Inside a robot's elbow, a small servo motor drives a toothed belt. I need the plate that carries this motor and lets the belt be tensioned; 400 a year.

Datum is the motor's axis, with Y up, away from the driven pulley. The motor has a 60 mm square flange, a 50 mm pilot 3 mm high and four holes for M4 on a 70 mm circle, at 45°. It weighs 1.5 kg, and the belt pulls up to 240 N downward.

The housing offers four flat pads, 16 mm across, at X ±41, Y −5 and Y 20. Their holes are 8 mm, for M5 screws that come from the pulley side. An M4 tensioning screw comes down through the housing's top at X 0, in the plate's mid-plane. The top wall is at Y 41, and the room is 124 mm wide. It is dry in there.

All the screws reach this plate from outside it: the motor's from behind, the housing's from the pulley side, the tensioning screw from above. So every fixing hole is a thread in the plate, and no one has to hold a nut inside the elbow.

It is S235, laser-cut and zinc plated, 96 x 60 mm, with a 50.3 mm hole that centres the motor's pilot. The M5 screws have 1.5 mm of play each way in the housing's holes, which is the belt's adjustment.

A tab 20 mm wide rises to Y 35, 6 mm short of the top wall. The M4 thread enters its edge, and that sets the thickness: 8 mm leaves 2 mm of steel on each side of the thread. It also gives the M5 screws 8 mm of thread, which suits a joint that is loosened each time the belt is tensioned.

The part in build123d (millimetres):

```python
"""Roll motor plate."""

import math
from collections import namedtuple
from build123d import *

Holes = namedtuple("Holes", "way level points d depth kind sink pitch", defaults=("drill", None, None))
Servo = namedtuple("Servo", "frame length flange pilot pilot_h pcd m shaft shaft_l key_w key_h end_m sockets")


def polar(radius, angle, about=(0, 0)):
    return about[0] + radius * math.cos(math.radians(angle)), about[1] + radius * math.sin(math.radians(angle))


def circle_of(count, pcd, about=(0, 0), start=0):
    return [polar(pcd / 2, start + 360 * k / count, about) for k in range(count)]


def grid(us, vs):
    return [(u, v) for u in us for v in vs]


PITCH = {3: 0.5, 4: 0.7, 5: 0.8, 6: 1, 8: 1.25, 10: 1.5, 12: 1.75}
LEAD_IN, SEAL_LEAD_IN = 0.5, (2.2, 20)  # for a 3 mm O-ring: length, degrees
SERVO_60 = Servo(60, 120, 7, 50, 3, 70, 4, 14, 30, 5, 2, 0, (62, 86))
PLATE_T = 5
ROLL_PLATE = (96, 60)
ROLL_PLATE_SCREWS = grid((-41, 41), (-5, 20))
ROLL_PLATE_T = 8
ROLL_PLATE_TAB = (20, 35)
MOTOR_PLATE_HOLES = dict(motor=Holes("+Z", PLATE_T, circle_of(4, SERVO_60.pcd, start=45), 4, PLATE_T, "tap"))
ROLL_PLATE_HOLES = dict(
    motor=MOTOR_PLATE_HOLES["motor"]._replace(level=ROLL_PLATE_T, depth=ROLL_PLATE_T),
    housing=Holes("+Z", ROLL_PLATE_T, ROLL_PLATE_SCREWS, 5, ROLL_PLATE_T, "tap"),
    jack=Holes("+Y", ROLL_PLATE_TAB[1], [(0, ROLL_PLATE_T / 2)], 4, 10, "tap"))
WAYS = {"+X": (1, 0, 0), "-X": (-1, 0, 0), "+Y": (0, 1, 0), "-Y": (0, -1, 0), "+Z": (0, 0, 1), "-Z": (0, 0, -1)}
CUT = Mode.SUBTRACT
PORT_THREAD = 8


def spot(way, level, point=(0, 0)):
    """A place on a face, with its z looking out of the face."""
    where = list(point[:2])
    where.insert("XYZ".index(way[1]), level)
    return Plane(where, x_dir=(0, 1, 0) if way[1] == "X" else (1, 0, 0), z_dir=WAYS[way]).location


def spun(profile, place=Location()):
    """A solid of revolution through (diameter, z) points."""
    return place * Solid.revolve(Face(Wire.make_polygon([(d / 2, 0, z) for d, z in profile])), 360, Axis.Z)


def pitch_of(holes):
    return holes.pitch or PITCH[holes.d]


def drill(*groups, frames=(Location(),)):
    """Cuts groups of holes out of the piece that is being built."""
    for h in groups:
        if h.kind == "blind tap":
            core, end = h.d - pitch_of(h), h.depth + 2 * pitch_of(h)
            profile = [(h.d, 0), (h.d, -h.depth), (core, -h.depth), (core, -end), (0, -end - 0.18 * core)]
        elif h.kind == "port":
            core = h.d - pitch_of(h)
            profile = [(h.d, 0), (h.d, -PORT_THREAD), (core, -PORT_THREAD), (core, -h.depth), (0, -h.depth - 0.18 * core)]
        elif h.kind == "blind ream":
            profile = [(h.d, 0), (h.d, -h.depth), (h.d - 0.2, -h.depth), (h.d - 0.2, -h.depth - 1), (0, -h.depth - 1 - 0.18 * h.d)]
        elif "bore" in h.kind:
            long, angle = SEAL_LEAD_IN if h.kind == "seal bore" else (LEAD_IN, 45)
            profile = [(h.d + 2 * long * math.tan(math.radians(angle)), 0), (h.d, -long), (h.d, -h.depth), (0, -h.depth)]
        else:
            profile = [(h.d, 0), (h.d, -h.depth), (0, -h.depth - 0.18 * h.d * (h.kind == "blind"))]
        mouth = [(0, h.sink[1]), h.sink, (h.sink[0], 0)] if h.sink else [(0, 0)]
        add([spun(mouth + profile, frame * spot(h.way, h.level, p)) for frame in frames for p in h.points], mode=CUT)


with BuildPart() as piece:
    with BuildSketch():
        RectangleRounded(*ROLL_PLATE, 5)
        RectangleRounded(*ROLL_PLATE_TAB, 3, align=(Align.CENTER, Align.MIN))
        Circle(SERVO_60.pilot / 2 + 0.15, mode=CUT)
    extrude(amount=ROLL_PLATE_T)
    drill(*ROLL_PLATE_HOLES.values())

result = piece.part
```
